- Covers two hot motors on the left side of a robot's turning body.
- Datum: x forward from the turning axis, y up from the bench, z outward from the side plate's inner face, which lies 108 mm to the left of the turning axis.
- Plate edge to enclose: x −243.1 to 47.1, eaves at y 402 to 403, peak at (−41, 491); foot underside at y 269.
- Large motor: 56.4 square, centre (−76, 382), reaches z 59. Small motor: same square, centre (−9, 312), reaches z 44.
- Three plate tabs lean inward by 3° and carry M4 threads at z 13.4: front and rear at y 336, roof at x −142. Front and rear tab faces lie at x 46.8 and −242.8.
- The fixed base below reaches y 256; the cover turns over it.
- No corner beyond 320 mm from the turning axis.
- Hands will lean on it. 60 a year.

A large, light shell at 60 a year suits ABS sheet formed over a raised tool, then trimmed, drilled and painted. An injection mould would be idle nearly all year.

The sheet's inner face lies on the tool, so the face that meets the three tabs is the accurate one. Its 3° draft frees it from the tool and matches the tabs' lean. Outer edges have 6 mm radii so that the sheet can flow round them.

The rim is 296 mm long and 228 mm high. The shell is 63 mm deep with a 2.5 mm nominal wall, which leaves 1.5 mm over the large motor. Past a 30 mm skirt, all sides but the bottom slope inward. This stiffens the shell and brings its rear corner to about 281 mm from the turning axis.

The bottom stays at y 266, 10 mm above the base. Three 5.5 mm holes give the M4 screws room for forming errors.

CAD program (build123d, mm):

```python
"""Left cover. The right one is drawn with z outward, then mirrored: in the result outward is -z, from the rim at 0 to -63."""

import functools
import math
from typing import NamedTuple
from build123d import *

PLATE = 3
PLATE_BEND = 4
CLEAR = {3: 3.4, 4: 4.5, 5: 5.5, 6: 6.6}  # ISO 273
COVER_FRONT, COVER_REAR, COVER_LOW, COVER_EAVE, COVER_APEX = 50, -246, 266, 404, (-40, 495)
COVER_RIM = [(COVER_FRONT, COVER_LOW), (COVER_FRONT, COVER_EAVE), COVER_APEX, (COVER_REAR, COVER_EAVE), (COVER_REAR, COVER_LOW)]
COVER_DEPTH, COVER_SKIRT, COVER_BEVEL, COVER_ROUND, COVER_WALL, COVER_DRAFT = 63, 30, 27, 6, 2.5, 3
TAB_W, TAB_H, TAB_HOLE, TAB_Z, TAB_X = 22, 13, 6, 336, -142
PLATE_INSET = 2.9
LOW = (Align.CENTER, Align.CENTER, Align.MIN)
FLIP = Rot(180, 0, 0)


def polar(radius, degrees):
    return radius * math.cos(math.radians(degrees)), radius * math.sin(math.radians(degrees))


def heading(a, b):
    return math.degrees(math.atan2(b[1] - a[1], b[0] - a[0]))


class Fold(NamedTuple):
    """A bend that starts at (x, y) on its web and leads off toward a heading; the leaf beyond it is drawn with y outward."""
    x: float
    y: float
    toward: float
    width: float
    angle: float
    radius: float
    leaf: Sketch = None
    folds: tuple = ()

    def start(self):
        return Pos(self.x, self.y) * Rot(0, 0, self.toward - 90)

    def axis_height(self, t):
        return t + self.radius if self.angle > 0 else -self.radius

    def end(self, t):
        return self.start() * Pos(0, 0, self.axis_height(t)) * Rot(self.angle, 0, 0) * Pos(0, 0, -self.axis_height(t))


def leaf(width, height, corner=0):
    with BuildSketch() as outline:
        Rectangle(width, height, align=(Align.CENTER, Align.MIN))
        if corner:
            fillet(outline.vertices().group_by(Axis.Y)[-1], corner)
    return outline.sketch


def pierce(places, diameter, t):
    """Holes through a sheet of thickness t, each up from z = 0 of its place."""
    with Locations(*places):
        Cylinder(diameter / 2, t, align=LOW, mode=Mode.SUBTRACT)


def inset(points, amounts):
    """A counter-clockwise polygon with each side moved inward by its amount."""
    lines = []
    for a, b, amount in zip(points, points[1:] + points[:1], amounts):
        nx, ny = polar(1, heading(a, b) - 90)
        lines.append((nx, ny, nx * a[0] + ny * a[1] - amount))
    return [((c * q - r * b) / (a * q - p * b), (a * r - p * c) / (a * q - p * b)) for (a, b, c), (p, q, r) in zip(lines[-1:] + lines, lines)]


def cover_tabs():
    edge = inset(COVER_RIM, [PLATE_INSET] * 5)
    slope = heading(edge[2], edge[3])
    places = [(edge[0][0], TAB_Z, 0), (TAB_X, edge[2][1] + (TAB_X - edge[2][0]) * math.tan(math.radians(slope)), slope - 90), (edge[3][0], TAB_Z, 180)]
    setback = PLATE + PLATE_BEND
    return [Fold(x - polar(setback, a)[0], y - polar(setback, a)[1], a, TAB_W, 90 + COVER_DRAFT, PLATE_BEND, leaf(TAB_W, TAB_H, 3)) for x, y, a in places]


TAB_HOLES = [tab.end(PLATE) * Pos(0, TAB_HOLE) for tab in cover_tabs()]


def cover_body(wall, below=0):
    """The cover's faceted body, less a wall all round; below carries it on past the rim."""
    draft = math.tan(math.radians(COVER_DRAFT))
    bevel = (COVER_BEVEL - COVER_SKIRT * draft) / (COVER_DEPTH - COVER_SKIRT)
    with BuildPart() as body:
        with BuildSketch(Plane.XY.offset(-below)):
            Polygon(*inset(COVER_RIM, [-10] * 5), align=None)
        extrude(amount=COVER_DEPTH - wall + below)
        for k, (a, b) in enumerate(zip(COVER_RIM, COVER_RIM[1:] + COVER_RIM[:1])):
            out = Vector(*polar(1, heading(a, b) - 90))
            for lean, height in ((draft, 0), (bevel, COVER_SKIRT))[:1 if k == 4 else 2]:
                normal = (out + Vector(0, 0, lean)).normalized()
                split(bisect_by=Plane(Vector(*a, height) - out * height * draft - normal * wall, z_dir=normal), keep=Keep.BOTTOM)
        fillet([e for e in body.edges() if e.center().Z > 1 - below], COVER_ROUND - wall)
    return body.part


COVER_HOLES = [place * FLIP * Pos(0, 0, -1) for place in TAB_HOLES]


@functools.cache
def make_right_cover():
    with BuildPart() as cover:
        add(cover_body(0))
        add(cover_body(COVER_WALL, 1), mode=Mode.SUBTRACT)
        pierce(COVER_HOLES, CLEAR[5], 2 * COVER_WALL)
    return cover.part


right = make_right_cover()
with BuildPart() as cover:
    mirror(right, Plane.XY)

result = cover.part
```
